- Gives the lower section of a robot finger a non-slip face when it wraps round an object. The hardest grip is 30 N, centred about 28 mm from the knuckle.
- Measured from the knuckle axis (z along the finger, x toward the object): the finger's core has its face at x 9.0. A hard cover lies over it from x 10.0 to 11.2, flat over y ±7.5, with sloping shoulders beyond.
- The cover may be opened anywhere between z 15 and 40. The next section of the finger folds down to z 44.
- The gripping face must stand at least 1 mm proud of the cover and must not peel off under a sideways drag.
- Dry indoor use; now and then an oily workpiece.
- 100 a year, with money for one small, simple tool.

A pad stuck on top of the cover would peel at its edges, so I put the rubber's backing behind the cover and let only ribs come through. The backing is 1 mm thick and fills the gap between core and cover. It is 13.6 mm wide and runs from z 17.4 to 39.2, short of the folding section.

Four ribs, 2.8 mm by 16.6 mm, stand 5.4 mm apart and reach x 12.3, which is 1.1 mm proud. That spacing leaves bars of cover between them to hold the backing down. The ribs' outer corners are rounded 1.8 mm and their edges 0.7 mm, which leaves each a flat crest of 1.4 mm by 13.0 mm. Under 30 N the pressure there is 30 / (4 x 1.4 x 13.0) = 0.41 MPa, gentle for rubber.

NBR stands the odd oily part. Everything rises from one flat underside with no undercut, so a plain two-part press mould, split at that face, is enough.

The model, in CadQuery:

```python
"""Proximal grip."""

import cadquery as cq

PROXIMAL_SKIN = (11.2, 7.5)  # a cover's section: back at x = top, flat up to y = flat
COVER_WALL = 1.2
RIB_W = 2.8
RIB_PROUD = 1.1
RIB_BACK = 1
PROXIMAL_RIBS = ((20.2, 25.6, 31, 36.4), 8.3)  # places, half


def grip_strip(skin, ribs):
    """Rubber ribs on a backing that lies between cover and link."""
    (skin_top, flat), (places, half) = skin, ribs
    low, top = skin_top - COVER_WALL - RIB_BACK, skin_top + RIB_PROUD
    rib = (
        cq.Workplane("XY")
        .box(top - low, 2 * half, RIB_W, centered=(False, True, True))
        .edges("|Z and >X").fillet(1.8)
        .faces("|Z").edges("not <X").fillet(0.7)
    )
    bottom, end = places[0] - RIB_W, places[-1] + RIB_W
    strip = (
        cq.Workplane("XY")
        .box(RIB_BACK, 2 * (flat - 0.7), end - bottom, centered=(False, True, False))
        .translate((low, 0, bottom))
    )
    for z in places:
        strip = strip.union(rib.translate((low, 0, z)))
    return strip


def make_proximal_grip():
    return grip_strip(PROXIMAL_SKIN, PROXIMAL_RIBS)


result = make_proximal_grip()
```
